A wide sliding window has a front frame of thin curved sheet that would flex when its handle is pulled, and this part closes and braces it underneath. Sizes count from the machine's front (y) and the sill (z). The front sheet's back is at y = 9.5, and the two side sheets are 925 mm apart inside; all three can be welded to. Gas springs 18 mm thick stand just inside the sides, centred at y = 84, and must stay free. The underside lies at z = 2, and a sponge strip 12 mm wide is stuck along its front edge to land on the sill. Hands pull or push the handle, in the middle, with up to 40 N. Production is 120 a year.

Pulling the handle bends the lower rail forwards and back, and there a sheet standing on edge has almost no stiffness. A flat shelf behind it has plenty. I make the shelf 60.5 mm deep, from y = 9.5 to 70, in 1.5 mm 5052 aluminium. Over 925 mm, 40 N in the middle moves it 40 x 925³ ÷ (48 x 70,000 x 27,700) = 0.34 mm, taken as pinned at the sides.

Its rear edge turns up 20 mm, which keeps the free edge of the thin sheet straight. The springs' fronts are at y = 75, so 5 mm stays clear.

The underside is plain and flat, and gives the sponge strip a continuous face to stick to.

One laser-cut blank with one bend does the job without a tool of its own. It is welded to the front and both sides, and coated with them.

The model, in CadQuery:

```python
"""Wide window bottom."""

import cadquery as cq

NOSE_Y = 8
SASH_WIDE = 928
SASH_T = 1.5
SASH_LOW = 2
STRUT_Y = 84

front = NOSE_Y + SASH_T
back = STRUT_Y - 14
top = SASH_LOW + 20

# Bent sheet: inside radius SASH_T, outside radius 2 * SASH_T
result = (
    cq.Workplane("YZ")
    .moveTo(front, SASH_LOW)
    .lineTo(back - 2 * SASH_T, SASH_LOW)
    .tangentArcPoint((2 * SASH_T, 2 * SASH_T))
    .lineTo(back, top)
    .lineTo(back - SASH_T, top)
    .lineTo(back - SASH_T, SASH_LOW + 2 * SASH_T)
    .tangentArcPoint((-SASH_T, -SASH_T))
    .lineTo(front, SASH_LOW + SASH_T)
    .close()
    .extrude(SASH_WIDE / 2 - SASH_T, both=True)
)
```
